Closes the underside of a robot vacuum's side brush and keeps its bristle tufts and an O-ring in their pockets.

- Datum: the hub's flat lower face, 20 mm across, 3.7 mm above the floor.
- The hub has four 2.15 mm through-holes on a 14 mm circle, midway between the tufts. From 1.9 mm above the datum they widen to 3.6 mm, for 0.8 mm.
- A 3 mm shaft passes through the centre and ends 0.9 mm below the datum.
- The O-ring's pocket is 4.7 mm across.
- It must stay at least 2.5 mm above the floor.
- Turns at 167 rpm, scrapes over raised edges, and takes a pull of about 10 N when the brush is removed.
- Hair, grit, damp floors. It is never opened again.
- Yearly need: 100,000.

It may scrape the floor and must never come loose, so it is moulded in PA6, which is tough, wears well and can be formed by heat.

The plate is 1.1 mm thick and ends 2.6 mm above the floor. Its rim is coned at 30 degrees, so that it rides up a raised edge instead of catching. The same 20 mm diameter as the hub shuts all the pockets.

Four 2 mm pegs pass through the hub. Their ends are heat-staked into heads 3.2 mm across and 0.6 mm high, which lie 0.2 mm below the hub's top. This needs no screws, for which there is no height. A 10 N pull over four pegs of 3.1 mm² is 0.8 MPa.

The centre hole is 3.1 mm. It lets the shaft through but covers the O-ring's pocket, so the ring cannot drop out when the brush is off.

The model, in CadQuery:

```python
"""Brush cap. z = 0 is the floor; the hub's lower face, the datum, lies at z = 3.7.

Drawn as staked in the hub. For the mould set staked = False: the pegs are then straight and 3.44 mm long, enough to form the heads.
"""

import math
import cadquery as cq

SHAFT_D = 3
TUFTS = 4
TUFT_PHASE = 24
HUB_R = 10
Z_CAP = 2.6
Z_TUFT = 3.7
CAP_CONE, STAKE_R, STAKE_D, STAKE_HEAD_D, STAKE_HEAD_H, Z_STAKE = 30, 7, 2, 3.2, 0.6, 5.6


def stakes(d, z0, z1):
    return (
        cq.Workplane("XY", origin=(0, 0, z0))
        .polarArray(STAKE_R, TUFT_PHASE + 45, 360, TUFTS)
        .circle(d / 2)
        .extrude(z1 - z0)
    )


staked = True

land = Z_TUFT - 0.4
cap = (
    cq.Workplane("XZ")
    .polyline([(0, Z_CAP), (HUB_R - (land - Z_CAP) / math.tan(math.radians(CAP_CONE)), Z_CAP), (HUB_R, land), (HUB_R, Z_TUFT), (0, Z_TUFT)])
    .close()
    .revolve(360, (0, 0, 0), (0, 1, 0))
)
cap = cap.union(stakes(STAKE_D, Z_TUFT, Z_STAKE + (0 if staked else STAKE_HEAD_H * (STAKE_HEAD_D / STAKE_D) ** 2)))
if staked:
    cap = cap.union(stakes(STAKE_HEAD_D, Z_STAKE, Z_STAKE + STAKE_HEAD_H))
cap = cap.cut(cq.Workplane("XY", origin=(0, 0, Z_CAP)).circle((SHAFT_D + 0.1) / 2).extrude(Z_TUFT - Z_CAP))

result = cap
```
